Each nozzle of a die-spraying bar mixes graphite in water with air at its mouth; this part brings the liquid there. The datum is the floor of a round recess in the aluminium bar. Below it, on the nozzle's axis, lie an M10 × 1 thread 11.5 mm deep and then a 9 mm bore down to 14.85 mm. At the bottom rests a rubber disc, 1 mm thick with a 1.2 mm metering hole, which must be squeezed to 0.85 mm to seal. Two 3 mm air holes open in the recess floor, 10 mm off the axis. The air cap above has a cavity 23 mm wide up to 7.6 mm, then a 5.5 mm outlet ending at 14.6 mm. Supply is up to 8 bar. With 26 nozzles a robot, 3,120 are needed a year, and they are unscrewed for cleaning.

Wet graphite and regular unscrewing ask for stainless steel, and 3,120 small round parts a year ask for one that cuts freely: 303, turned from bar.

The squeeze on the rubber must not depend on the fitter's hand. The head stops on the recess floor, and the nose below it is 14 mm long, which leaves exactly 0.85 mm for the disc. The nose is 8.6 mm wide, to slide into the 9 mm bore past the M10 × 1 thread.

The head is 14 mm wide, so it stays 1.5 mm clear of the air holes. A 12 mm hexagon is milled on it for a socket.

Above, a 4 mm stem rises to 14.6 mm, flush with the cap. In the 5.5 mm outlet it leaves a ring gap of 0.75 mm, where air surrounds the liquid as it leaves. The 2.5 mm bore is twice as wide as the metering hole, so the disc sets the flow and grit that passes it can leave.

The part in build123d (millimetres):

```python
"""Nozzle insert. z = 0 is the tip of its nose, 14 mm below the recess floor; z points out of the bar, toward the air cap."""

import math
from typing import NamedTuple
from build123d import *

def polar(r, angle, centre=(0, 0)):
    return centre[0] + r * math.cos(math.radians(angle)), centre[1] + r * math.sin(math.radians(angle))


def ring(r, count, first=0, centre=(0, 0)):
    return [polar(r, first + 360 * k / count, centre) for k in range(count)]


class Facing(NamedTuple):
    """A face square to an axis: the way it looks, and where it lies. Points on it are (x, y), (x, z) or (y, z)."""
    way: str
    at: float

    @property
    def out(self):
        return Vector(*(float(self.way[0] + "1") * (axis == self.way[1]) for axis in "XYZ"))

    @property
    def plane(self):
        return {"X": Plane.YZ.offset(self.at), "Y": Plane.XZ.offset(-self.at), "Z": Plane.XY.offset(self.at)}[self.way[1]]

    def sunk(self, depth):
        return Facing(self.way, self.at - depth * float(self.way[0] + "1"))

    def spot(self, point=(0, 0)):
        return Location(Plane(self.plane.from_local_coords(point), self.plane.x_dir, self.out))

    def spots(self, points):
        return [self.spot(p) for p in points]


RING_SEAT = 1.6
INSERT_D = 10
INSERT_T = 14
INSERT_SEAT = INSERT_D - 1
FEATURES = []  # a record of the machining steps, in order; it doesn't shape the part


def note(kind, **sizes):
    FEATURES.append(dict(kind=kind, **sizes))


def outline(*corners, r=0):
    """A closed sketch through corners (u, v) or (u, v, radius). A radius that has no room is made smaller."""
    if sum(a[0] * b[1] - a[1] * b[0] for a, b in zip(corners, corners[1:] + corners[:1])) < 0:
        corners = corners[::-1]
    points, count = [Vector(*c[:2]) for c in corners], len(corners)
    runs = [points[(k + 1) % count] - points[k] for k in range(count)]
    turns = [math.radians(abs(runs[k - 1].get_angle(runs[k]))) for k in range(count)]
    backs = [(c[2] if len(c) > 2 else r) * math.tan(turn / 2) for c, turn in zip(corners, turns)]
    rooms = [min(1, (run.length - 0.2) / (backs[k] + backs[(k + 1) % count] + 1e-9)) for k, run in enumerate(runs)]
    bends = []
    for k, point in enumerate(points):
        back, into, away = backs[k] * max(0, min(rooms[k - 1], rooms[k])), runs[k - 1].normalized(), runs[k].normalized()
        bends.append([point - into * back, point + (away - into).normalized() * back * math.tan(turns[k] / 4), point + away * back] if back > 1e-3 else [point])
    edges = []
    for bend, after in zip(bends, bends[1:] + bends[:1]):
        edges += [Edge.make_three_point_arc(*bend)] if len(bend) > 1 else []
        edges.append(Edge.make_line(bend[-1], after[0]))
    return Face(Wire(edges))


def disc(d, centre=(0, 0)):
    return Face(Wire.make_circle(d / 2, Plane((*centre, 0))))


def hexagon(flats):
    return outline(*ring(flats / math.sqrt(3), 6))


def pierced(shape, *openings):
    return Face(shape.outer_wire(), shape.inner_wires() + [o.outer_wire() for o in openings])


def prism(side, shape, height, taper=0):
    """The sketch, drawn out of that side (into it, if the height is negative)."""
    laid = side.plane * shape
    if taper:
        far = side.sunk(-height).plane * Face(shape.outer_wire().offset_2d(-abs(height) * math.tan(math.radians(taper)), Kind.INTERSECTION))
        return Solid.make_loft([laid.outer_wire(), far.outer_wire()], ruled=True)
    return Solid.extrude(laid, side.out * height)


def remove(solids):
    add(solids, mode=Mode.SUBTRACT)


def pocket(side, shapes, depth, tool=None):
    remove([prism(side, shape, -depth) for shape in shapes])
    note("pocket", side=side, shapes=shapes, depth=depth, tool=tool)


def turned(*profile):
    revolve(Plane.XZ * outline(*profile), Axis.Z)
    note("turned", profile=profile)


# Its stem carries the lubricant up through the air cap
r, nose, head, top = INSERT_D / 2, INSERT_SEAT / 2 - 0.2, INSERT_T + 3, INSERT_T + RING_SEAT + 13
with BuildPart() as insert:
    turned((1.25, 0), (nose, 0), (nose, 3), (r, 3.8), (r, INSERT_T - 3.6), (nose, INSERT_T - 2.4), (nose, INSERT_T), (7, INSERT_T), (7, head), (3.5, head), (2, head + 3), (2, top), (1.25, top))
    note("thread", d=INSERT_D, pitch=1, low=3, high=INSERT_T - 2.4)
    pocket(Facing("+Z", head), [pierced(disc(30), hexagon(12))], 2.4, tool=6)

result = insert.part
```
